This flange is one port of a high-vacuum gate valve and also the seat for its gate. Measured from the port face, it is a CF160 port (outside 203 mm, bore 150 mm, gasket recess 171.4 mm, knife edge 166.1 mm and 0.65 mm deep with a 20° flank, 20 M8 threads on 181 mm, access for helium at the gasket), meets the outside of a 4 mm body panel at 16 mm, passes through that panel's 172.3 mm hole, and offers the gate seal, of 161.9 mm mean diameter, a flat ring at 30.4 mm. The seal presses with an estimated 1.5 kN, to which 1 bar can add 2.06 kN, at 1e-8 mbar and after bakes at 150 °C; the joint to the panel must trap no gas, and the yearly quantity is 300.

Port and seat are turned from one 304 ring, so no joint lies between the gasket and the gate seal.

- **Flange.** It is 16 mm thick, which fills the space to the panel and gives each M8 screw two diameters of thread. The holes go right through. They start 0.5 mm outside the spigot and end against the panel's air side, so no thread opens into the vacuum.
- **Spigot.** 172 mm across and 14.4 mm long, it passes through the panel and is welded from the vacuum side. Its end is the seat, a ring 11 mm wide with at least 5 mm either side of the seal's centreline.
- **Leak test.** Two grooves, 4 mm wide and 1 mm deep, lead helium to the gasket's rim and end at the recess wall, 2.65 mm outside the knife edge.
- **After welding.** Knife edge and seat get their final cut on the welded body, because welding moves them.

The model, in CadQuery:

```python
"""Seat flange."""

from math import cos, radians, sin, tan
import cadquery as cq

BODY_T = 48
CF_D, CF_T, CF_CIRCLE, CF_HOLES, CF_BOLT, BORE = 203, 16, 181, 20, 8, 150
FACE_TO_FACE = BODY_T + 2 * CF_T
CF_RECESS, CF_FLOOR = 171.4, 1.2
CF_KNIFE, KNIFE_DEPTH, KNIFE_ANGLE = 166.1, 0.65, 20
LEAK_W, LEAK_DEPTH, LEAK_FROM = 4, 1, 86.5
SEAT_D = 172
SEAT_Y = -9.6


def polar(r, angle):
    return r * cos(radians(angle)), r * sin(radians(angle))


def ring_of(d, count):
    """Evenly spaced places that straddle the centre lines."""
    return [polar(d / 2, 360 * (i + 0.5) / count) for i in range(count)]


def knife_recess():
    """Half section of the CF160 gasket recess, below the face."""
    tip, wall = CF_KNIFE / 2, CF_RECESS / 2
    return [(BORE / 2, 0), (BORE / 2, -CF_FLOOR), (tip - 0.2, -CF_FLOOR), (tip, -KNIFE_DEPTH),
            (wall, -KNIFE_DEPTH - (wall - tip) * tan(radians(KNIFE_ANGLE))), (wall, 0)]


length = FACE_TO_FACE / 2 + SEAT_Y

flange = (
    cq.Workplane("XY")
    .circle(CF_D / 2)
    .extrude(-CF_T)
    .faces(">Z")
    .edges()
    .chamfer(0.5)
    .faces("<Z")
    .workplane()
    .circle(SEAT_D / 2)
    .extrude(length - CF_T)
    .faces("<Z")
    .workplane()
    .hole(BORE)
)

recess = cq.Workplane("XZ").polyline(knife_recess()).close().revolve(360, (0, 0, 0), (0, 1, 0))

grooves = (  # leak-test grooves, clear of the knife edge
    cq.Workplane("XY")
    .rarray(CF_D, 1, 2, 1)
    .slot2D(CF_D - 2 * LEAK_FROM + LEAK_W, LEAK_W)
    .extrude(-LEAK_DEPTH)
)

result = (
    flange.cut(recess)
    .cut(grooves)
    .copyWorkplane(cq.Workplane("XY"))
    .pushPoints(ring_of(CF_CIRCLE, CF_HOLES))
    .hole(CF_BOLT)
)
```
